Each pole of a vacuum breaker needs its contact travel set by 1.5 mm up or down after it has been fitted, and the pin between drive lever and pull rod has to do it. The lever is 10 thick and has a hardened slot, 16.1 high, which lets the pin shift sideways. The rod's fork stands round it with its inner faces 5.2 from the lever's middle and cheeks 4 thick; their holes, 20 in one and 10 in the other, share an axis 1.5 beside the rod's. The pin passes 3,100 N upward at every closing, 10,000 times, and must not turn by itself. It is reached only from below, through an opening that extends 45 to each side of the lever's middle. Yearly need: 9,000.

Turning an eccentric sets the height without taking anything apart. Its throw is 1.5, the range asked for, and its diameter 15.95 for the slot of 16.1. It reaches 9.5 from the axis, so the pin goes in through the hole of 20, where a journal of 19.95 then bears. On the far side a neck of 9.95 and an M10 thread pass through the other cheek, and a nut clamps the eccentric's shoulder against it. The load tries to turn the pin with 3,100 N x 1.5 mm = 4.7 N m; at a friction of 0.15 on a radius of 6.5 mm, 4.8 kN of clamping holds that. A hexagon of 16 across flats takes the spanner. The neck bends with 1,550 N x 2 mm / 97 mm3 = 32 MPa. I turn the pin from 42CrMo4 bar sold at 30 HRC, strong enough for a tight nut without later hardening that could distort it; eccentric and hexagon are milled.

The model, in OpenSCAD:

```openscad
// Wipe pin. It joins clevis and pole lever, whose middle is at z = 0. Turned by its hexagon
// through the floor's opening, with the pole fitted, its eccentric sets the wipe by 1.5 either way;
// the nut then clamps its shoulder to the clevis.

$fn = 96;
eps = 0.01;

SIDE_PLAY = 0.2;
PIN_PLAY = 0.05;
LEVER_T = 10;
LINK_T = 4;
FORK_IN = LEVER_T / 2 + SIDE_PLAY;
FORK_OUT = FORK_IN + LINK_T;
WIPE_THROW = 1.5;
WIPE_D = 16;
WIPE_JOURNAL = 20;

// stud: M10 coarse
d = 10;
pitch = 1.5;
plain = 3;
threaded = 13;

// hexagon: across flats, head
wide = 16;
high = 6.4;

milled = true;

r = (WIPE_JOURNAL - PIN_PLAY) / 2;
end = -FORK_OUT - high;
neck = (d - PIN_PLAY) / 2;
root = d / 2 - 0.7 * pitch;
relief = round(16 * pitch) / 10;
shoulder = FORK_IN + plain;
tip = shoulder + threaded;

// The round piece, with the thread's relief and chamfer
module turned() {
    rotate_extrude()
        polygon([
            [0, end], [wide / 2 - 0.2, end], [r, end + 1.2], [r, FORK_IN],
            [neck, FORK_IN], [neck, shoulder],
            [root, shoulder], [root, shoulder + relief], [d / 2, shoulder + relief],
            [d / 2, tip - (d / 2 - root)], [root, tip], [0, tip]
        ]);
}

// All that lies outside the eccentric
module eccentric_cut() {
    translate([0, 0, -FORK_IN])
        linear_extrude(2 * FORK_IN + eps)
            difference() {
                circle(WIPE_JOURNAL);
                translate([WIPE_THROW, 0]) circle((WIPE_D - PIN_PLAY) / 2);
            }
}

// All that lies outside the hexagon
module hexagon_cut() {
    translate([0, 0, end - eps])
        linear_extrude(high + eps)
            difference() {
                circle(WIPE_JOURNAL);
                circle(wide / 2 / cos(30), $fn = 6);
            }
}

difference() {
    turned();
    if (milled) {
        eccentric_cut();
        hexagon_cut();
    }
}
```
